An L-shaped steel bracket, 130 mm wide and 10 mm thick with a 12 mm inside bend, hangs behind a router's beam and guides a bar that pushes finished boards off the table; a pair of ribs is to stiffen each bracket along its side edges. Taking the inner corner as zero, the hanging leg runs down to 217 mm and is backed by the beam only as far as 75 mm, the guide is centred 142 mm down, the push of up to 920 N per bracket acts 355 mm down, an air cylinder's body begins 70 mm behind the leg, and the bar rises to 237 mm down. With two brackets on each machine, 600 ribs a year are needed, protected against rust.

The bracket is weakest where the beam stops backing it. There 920 N on a 280 mm lever gives 258 N m, and the bare 10 mm leg would see 119 MPa and bend freely. Two ribs, 8 mm thick and 45 mm deep, raise the section's second moment of area from 10,800 to about 483,000 mm⁴. The stress falls to 21 MPa, and the leg is some 45 times as stiff.

The full 45 mm depth runs down to 150 mm, just past the guide's centre, since the moment has to be carried that far. Below, the rib tapers to 12 mm at the leg's end. It stays 25 mm clear of the cylinder.

The inner corner is snipped by 14 mm, so the rib seats on both flats and not on the 12 mm bend. S235 plate, laser-cut, welds to the bracket, and both are zinc-plated together. Being flat and without holes, one shape serves either edge.

CAD program (CadQuery, mm):

```python
"""Pusher rib."""

import cadquery as cq

HANGER_BOTTOM = 935
PUSHER_SHELF = 1152
HANGER_RIB_T, HANGER_RIB_H, HANGER_RIB_TOE, HANGER_RIB_FULL, HANGER_RIB_SNIP = 8, 45, 12, 150, 14


def make_pusher_rib():
    """It stands in the bracket's corner, snipped to clear the bend."""
    low = HANGER_BOTTOM - PUSHER_SHELF
    shape = [(0, low), (HANGER_RIB_TOE, low), (HANGER_RIB_H, -HANGER_RIB_FULL), (HANGER_RIB_H, 0), (HANGER_RIB_SNIP, 0), (0, -HANGER_RIB_SNIP)]
    return cq.Workplane("YZ").polyline(shape).close().extrude(HANGER_RIB_T / 2, both=True)


result = make_pusher_rib()
```
